Sheet for the 80 mm stator stack of a two-phase servo motor.

- Rotor: 46.72 mm across with 50 teeth, each 1.2 mm wide; air gap 0.14 mm.
- Housings at both ends grip the stack in 85 mm recesses.
- Winding: eight coils of 24 turns, 1.0 mm wire, laid in place by a needle 2 mm wide over slot liners 0.5 mm thick. Four coils make a phase.
- Four M4 tie screws run past the stack on radius 40 mm, every 90°.
- A 2.5 mm dowel on radius 39 mm, 135° from one tie screw, sets the stack's angle.
- Torque 6.3 N m; field up to 833 Hz.
- 320,000 sheets a year.

At 833 Hz solid iron would heat from eddy currents, so the stack is 0.5 mm M400-50A, stamped and bonded.

Eight poles stand 45° apart, which is 6.25 of the rotor's 7.2° tooth pitches. Each pole is thus a quarter pitch on from the last, and alternate poles make the two phases. A shoe has six teeth, 1.2 mm wide like the rotor's. The bore is 47 mm, finished after bonding so that the sheets' scatter doesn't eat the gap.

The poles are 9 mm wide. The yoke carries only half a pole's flux, and behind the middle of each slot it is 4.6 mm, about half a pole's width, with no metal to spare. Behind the poles it is 7.5 mm, and the spare metal there gives room for the screws. Their grooves, 5 mm wide and open to the rim, lie behind four poles where the flux has already parted. The 2.6 mm dowel hole sits behind a pole without a groove. A slot mouth of 2.5 mm passes the needle. The outside is 84.96 mm, for 0.02 mm a side in the housings.

The part in CadQuery (millimetres):

```python
"""Stator lamination."""

from math import cos, radians, sin, tan
import cadquery as cq

TIE_R = 40
TIE_A = 57
DOWEL_D = 2.5
DOWEL_PLAY = 0.1
DOWEL_R, STACK_DOWEL_A = 39, TIE_A + 135  # they clock each section to the next
SHEET, STATOR_D, SEAT_PLAY, TIE_GROOVE = 0.5, 85, 0.04, 5
POLES = 8
POLE_TEETH = 6
STATOR_BORE = 47
POLE_W, SHOE_BACK, YOKE, SLOT_MOUTH, SLOT_CORNER = 9, 27, 35, 2.5, 0.5
TOOTH_W = 1.2
STATOR_TOOTH_H = 1.25
POLE_PITCH = 360 / POLES
ROTOR_TEETH = 50
TOOTH_PITCH = 360 / ROTOR_TEETH


def polar(r, angle):
    return r * cos(radians(angle)), r * sin(radians(angle))


def turned(point, angle):
    c, s = polar(1, angle)
    return point[0] * c - point[1] * s, point[0] * s + point[1] * c


def slope(angle, length):
    return length * tan(radians(angle))


def slot_side():
    """One side of a winding slot whose middle is +x, from the shoe's tip to the yoke's corner."""
    half = POLE_PITCH / 2
    side = POLE_W / 2
    tip = (SHOE_BACK * sin(radians(half)) - SLOT_MOUTH / 2) / cos(radians(half))
    return [turned(p, -half) for p in ((SHOE_BACK, tip), (SHOE_BACK, side), (YOKE, side), (YOKE, slope(half, YOKE)))]


def slot_outline():
    side = slot_side()
    return [*side, *[(x, -y) for x, y in side[-2::-1]]]


def open_slot():
    """The slot with its mouth, which opens into the bore."""
    inside = STATOR_BORE / 2 - 1
    return [(inside, -SLOT_MOUTH / 2), *slot_outline(), (inside, SLOT_MOUTH / 2)]


def tooth_gap(r, depth):
    """The gap between two teeth on radius r, about +x; depth runs outward, or inward if negative."""
    half = r * sin(radians(TOOTH_PITCH / 2)) - TOOTH_W / 2
    clear = r - 0.1 * depth
    return [(clear, -half), (r + depth, -0.8 * half), (r + depth, 0.8 * half), (clear, half)]


STATOR_GAPS = [POLE_PITCH * pole + TOOTH_PITCH * (k + 1 - POLE_TEETH / 2) for pole in range(POLES) for k in range(POLE_TEETH - 1)]
STACK_DOWEL = polar(DOWEL_R, STACK_DOWEL_A)
DOWEL_HOLE = DOWEL_D + DOWEL_PLAY


def stator_rim():
    """The bored sheet, with open grooves for the tie screws behind four poles."""
    return (
        cq.Workplane("XY")
        .circle((STATOR_D - SEAT_PLAY) / 2)
        .circle(STATOR_BORE / 2)
        .extrude(SHEET)
        .polarArray(TIE_R + TIE_GROOVE / 2, 0, 360, 4)
        .slot2D(2 * TIE_GROOVE, TIE_GROOVE)
        .cutThruAll()
    )


def winding_slot():
    return (
        cq.Workplane("XY")
        .polyline(open_slot())
        .close()
        .extrude(SHEET)
        .edges("|Z")
        .filter(lambda e: abs(e.Center().y) > SLOT_MOUTH)
        .fillet(SLOT_CORNER)
    )


def stator_gaps():
    """The gaps between the teeth of each shoe."""
    gaps = cq.Workplane("XY")
    for angle in STATOR_GAPS:
        gaps = gaps.polyline([turned(p, angle) for p in tooth_gap(STATOR_BORE / 2, STATOR_TOOTH_H)]).close()
    return gaps.extrude(SHEET)


SHEET_DOWEL = turned(STACK_DOWEL, -TIE_A)  # behind a pole that has no tie screw

sheet = stator_rim().cut(stator_gaps())

slot = winding_slot()
for pole in range(POLES):
    sheet = sheet.cut(slot.rotate((0, 0, 0), (0, 0, 1), POLE_PITCH * (pole + 0.5)))

dowel_hole = cq.Workplane("XY").center(*SHEET_DOWEL).circle(DOWEL_HOLE / 2).extrude(SHEET)
sheet = sheet.cut(dowel_hole)

result = sheet
```
